- Holds the end of a gripper's hose beside a robot's tool flange.
- Datum: centre of the tool face, z forward to the tool, y towards the hose.
- Fixing: two M4 threads at x = ±9, y = 48.5, in a face at z = −6.
- The flange's edge has a radius of 55 mm; behind it a light ring of the same radius runs to z = −38.
- A gripper adapter of 41 mm radius reaches back to z = −4. Nothing on the fixing face may stand above z = 0.
- Hose clamp: flat foot of 30 × 30 mm on a plane at y = 120, facing outward, centred at z = 11. Two M4 screws at x = ±9 enter from behind.
- A snagged hose pulls with 150 N towards +z, at y = 158.
- Coolant mist. 400 pieces a year.

A strip with three bends does this job, so I laser cut it from S355 sheet, bend it and paint it. It is 32 mm wide and 4.76 mm thick.

The foot starts at y = 42, 1 mm clear of the adapter. Countersunk screws keep its top at z = −1.2, under the tool face. The first bend has an inner radius of 6.8 mm and begins at y = 55.2, just past the flange's edge.

From there the strip steps back to z = −35, runs out to y = 120 and turns forward. Run straight out from the foot, the last bend would lie under the clamp; with the step, the clamp's foot rests on flat metal.

The load bends the foot most at its screws: 150 × 109.5 = 16.4 N m. The countersinks leave a section modulus of about 68 mm³ there, so the stress is 240 MPa against a yield of 355. The foot's heel levers on the screws with 150 × 116 / 6.5 = 2.7 kN, or 1.3 kN each.

The model, in build123d:

```python
"""Hose bracket. Here z = 0 lies 73 mm behind the tool face; x and y are the brief's."""

from build123d import *

CLEAR = {3: 3.4, 4: 4.5, 5: 5.5, 6: 6.6, 8: 9, 10: 11}
HEAD_TOP = 57
FLANGE_THICK = 10
BRACKET_THICK, BRACKET_WIDE, BRACKET_BEND, BRACKET_CORNER, BRACKET_SINK = 4.76, 32, 6.8, 3, 9
BRACKET_FOOT, BRACKET_KNEE, BRACKET_BACK, BRACKET_TOP, BRACKET_END, BRACKET_SCREWS = 42, 62, 38, 120, 100, (9, 48.5)
END_CLAMP_AT = 84
END_CLAMP_SCREWS = 18
DOWN = (Align.CENTER, Align.CENTER, Align.MAX)


def frame(origin, z, x):
    return Location(Plane(origin, x_dir=x, z_dir=z))


def bracket_points():
    return [(i * BRACKET_SCREWS[0], BRACKET_SCREWS[1]) for i in (-1, 1)]


BRACKET_SEAT = HEAD_TOP + FLANGE_THICK
BRACKET_PATH = [(BRACKET_FOOT, BRACKET_SEAT), (BRACKET_KNEE, BRACKET_SEAT), (BRACKET_KNEE, BRACKET_BACK), (BRACKET_TOP, BRACKET_BACK), (BRACKET_TOP, BRACKET_END)]
END_CLAMP = frame((0, BRACKET_TOP, END_CLAMP_AT), (0, 1, 0), (-1, 0, 0))
END_CLAMP_POINTS = [(i * END_CLAMP_SCREWS / 2, 0) for i in (-1, 1)]

t, (foot, knee, back, top, end) = BRACKET_THICK, BRACKET_PATH
other = [(foot[0], foot[1] + t), (knee[0] + t, knee[1] + t), (back[0] + t, back[1] + t), (top[0] - t, top[1] + t), (end[0] - t, end[1])]
with BuildPart() as bracket:
    with BuildSketch(Plane.YZ) as side:
        Polygon(*reversed(BRACKET_PATH), *other, align=None)
        for corners, radius in (((knee, other[2], other[3]), BRACKET_BEND), ((other[1], back, top), BRACKET_BEND + t)):
            fillet([side.vertices().sort_by_distance((*corner, 0))[0] for corner in corners], radius)
    extrude(amount=BRACKET_WIDE / 2, both=True)
    fillet(bracket.edges().filter_by(Axis.Z).group_by(Axis.Y)[0] + bracket.edges().filter_by(Axis.Y).group_by(Axis.Z)[-1], BRACKET_CORNER)
    with Locations([(x, y, BRACKET_SEAT + t) for x, y in bracket_points()]):
        CounterSinkHole(CLEAR[4] / 2, BRACKET_SINK / 2, t, 90)  # the heads stay under the tool face
    with Locations([END_CLAMP * Pos(x, y) for x, y in END_CLAMP_POINTS]):
        Cylinder(CLEAR[4] / 2, t, align=DOWN, mode=Mode.SUBTRACT)

result = bracket.part
```
